- Links a watch's stem to its hands while the time is set; otherwise it idles along with the minute wheel.
- Datum: the end of its post, at the dial's back face; heights go into the movement.
- Post: 0.56 mm in diameter. The pocket round it has 1.35 mm radius and a ceiling at 1.39 mm.
- Minute wheel: parallel axis 3.525 mm away, 36 teeth of module 0.15, heights 0.42 to 0.62 mm.
- Sliding pinion: at right angles, 12 thin pointed leaves of module 0.15 on an axis at height 2.10 mm, tips 1.05 mm from it. It slides in endwise, in any position, to 0.70 mm from the post's axis.
- Turned by hand, lightly loaded. 10,000 a year.

The axis distance settles the count: 2 × 3.525/0.15 = 47 teeth in all, less 36, leaves 11. The two mates lie at different heights, the minute wheel near the dial and the sliding pinion's tips down to 1.05 mm. Instead of two wheels on a hub I run one set of leaves over the whole height, from 0.04 to 1.35 mm. It then overlaps the sliding pinion by 0.30 mm and has 0.04 mm of play to dial and ceiling.

A parallel mesh would take fuller leaves, but the pinion comes in endwise and at right angles. So I make them thin, 0.15 mm at the pitch circle, where the pitch is 0.47 mm, with nearly pointed tips. They leave wide gaps for the pinion to find. The price is some lost motion when setting the hands.

The wheel is moulded in 420 steel, since its leaves are long and fine. The bore is reamed to 0.60 mm for the post, and the wheel hardened.

CAD program (CadQuery, mm):

```python
"""Setting wheel."""

from math import atan2, cos, degrees, hypot, radians, sin
import cadquery as cq


def polar(r, angle):
    return r * cos(radians(angle)), r * sin(radians(angle))


SLIP = 0.04
POST_D = 0.6
SETTING_TOP = 1.35
MINUTE_M = 0.15
SETTING_N = 11
THIN_LEAF = 1.0


def teeth(module, count, width):
    """Watch gearing, with radial flanks and ogival tips; a tooth points along +X."""
    r, half = module * count / 2, degrees(width / count)
    tip, root = r + module, r - 1.5 * module
    land = degrees(module * 0.05 / tip)

    # Middle of the ogival arc, which leaves the radial flank tangentially
    along = tip * cos(radians(half - land)) - r
    across = tip * sin(radians(half - land))
    arc_r = (along**2 + across**2) / (2 * across)
    turn = atan2(across, along)
    x, y = r + arc_r * sin(turn), arc_r * (1 - cos(turn))
    belly, belly_angle = hypot(x, y), half - degrees(atan2(y, x))

    profile = cq.Workplane("XY", origin=(0, 0, SLIP)).moveTo(*polar(root, -half))
    for a in (360 * k / count for k in range(count)):
        profile = (
            profile.lineTo(*polar(r, a - half))
            .threePointArc(polar(belly, a - belly_angle), polar(tip, a - land))
            .lineTo(*polar(tip, a + land))
            .threePointArc(polar(belly, a + belly_angle), polar(r, a + half))
            .lineTo(*polar(root, a + half))
            .lineTo(*polar(root, a + 360 / count - half))
        )
    return profile.close()


wheel = (
    teeth(MINUTE_M, SETTING_N, THIN_LEAF)
    .extrude(SETTING_TOP - SLIP)
    .faces(">Z")
    .workplane(origin=(0, 0, 0))
    .hole(POST_D)
)

result = wheel
```
